A shade's bottom bar comes as two round steel tubes, 22 mm outside and 18 mm inside, and this part joins them end to end, staying in one tube for good while the customer pushes on the other. Each tube has a 6.5 mm hole in its underside 40 mm from the joint; in the removable one a 6 mm sprung button must pass through, its spring housed inside this part. Wind bends the joint by up to 107 Nm, it is used outdoors, and 20,000 are needed a year.

At the joint itself this piece alone carries the 107 Nm, inside an 18 mm bore.

- **Section:** round tube, 17 mm outside with a 3 mm wall. The 1 mm of clearance lets it slide in by hand over its coat. Its section modulus is 398 mm³, so the stress is 270 MPa.
- **Material:** S355 structural steel, because S235 would yield. A 2 mm wall would raise the stress to about 337 MPa and leave almost no margin. The 11 mm bore still houses the button's spring.
- **Length:** 160 mm, 80 mm in each tube.
- **Hole:** 6.3 mm through one wall, 40 mm past the middle. There the outer tube already shares the bending, so the hole doesn't weaken the worst section.
- **Fixing:** the other half is plug-welded through the hole in its tube.
- **Process:** sawn, drilled, tumbled and, once welded, powder coated.

The model, in OpenSCAD:

```openscad
// Spigot, from its end in the welded tube at x = 0: the joint is at x = 80, and the underside faces -z.

$fn = 96;

button_d = 6;
button_x = 40;
spigot_d = 17;
spigot_wall = 3;
spigot_l = 160;

spigot_hole = [spigot_l / 2 + button_x, 0, -spigot_d / 2];

eps = 0.01;

// Round tube along x.
module round_tube(diameter, wall, length) {
    rotate([90, 0, 90])
        linear_extrude(length)
            difference() {
                circle(d = diameter);
                circle(d = diameter - 2 * wall);
            }
}

module button_hole() {
    translate(spigot_hole - [0, 0, eps])
        cylinder(d = button_d + 0.3, h = spigot_d / 2 + eps);
}

difference() {
    round_tube(spigot_d, spigot_wall, spigot_l);
    button_hole();
}
```
